- A soft rest for the heel of the hand beside a joystick on a camera crane's control desk. The left and right sides mirror each other.
- Datum: the right joystick's axis, x to the right, y away from the operator.
- The desk's front edge runs through (−32, −44), (16, −91) and (131, −37), then back along the right side. Its corners are rounded to between 22 and 25 mm.
- The joystick's mounting plate reaches 38 mm from its axis.
- A 13 mm wide carrying slot ends in a half circle about (116, 27).
- A screw head at (92, −15), sunk 1 mm below the desk top, should be hidden.
- The desk top will get a pocket 1 mm deep, cut to the pad's outline, and the pad is glued into it.
- Light pressure, warm hands, long shifts.
- 80 a year.

The hand rests in the corner between joystick and desk edge, so the pad fills that corner. Its inner side is an arc of 43 mm radius round the joystick, which clears the mounting plate by about 5 mm. The outer sides keep at least 9 mm inside the desk's edge, so there is a rim to protect them. The back edge stops short of the carrying slot, and the pad covers the screw.

I cut it from 2 mm rubber sheet. Half the thickness sits in the pocket, which holds the edges against peeling, and 1 mm stands proud for the palm. The pad's sides lie 0.5 mm inside the pocket's. Its corners keep the pocket's radii, so the gap is wider there, up to 1.2 mm at the sharpest one.

Both faces are flat and alike, so the same piece turned over serves the left side. Laser cutting suits 80 a year without a mould.

The model, in CadQuery:

```python
"""Palm pad. The origin is the middle of the desk's screen, on the desk's top face; the right joystick's axis is at (132, -145)."""

import cadquery as cq


def shifted(points, by):
    """The closed polyline that runs beside the given one, so far to its left."""
    corners, out = [cq.Vector(*p) for p in points], []
    for k, corner in enumerate(corners):
        before = (corner - corners[k - 1]).normalized()
        after = (corners[(k + 1) % len(corners)] - corner).normalized()
        step = cq.Vector(-before.y - after.y, before.x + after.x) * (by / (1 + before.dot(after)))
        out.append((corner.x + step.x, corner.y + step.y))
    return out


def pad_corners(play=0):
    """The right palm pad: it fills the console's front corner round the joystick."""
    corners = [(119, -188), (150, -225), (252, -177), (219, -119), (175, -119), (175, -188)]
    return [(*p, r) for p, r in zip(shifted(corners, play), (4, 14, 14, 10, 4, 43))]


corners = pad_corners(0.5)
pad = cq.Workplane("XY", origin=(0, 0, -1)).polyline([p[:2] for p in corners]).close().extrude(2)
for u, v, radius in corners:
    pad = pad.edges(cq.selectors.NearestToPointSelector((u, v, 0))).fillet(radius)

result = pad
```
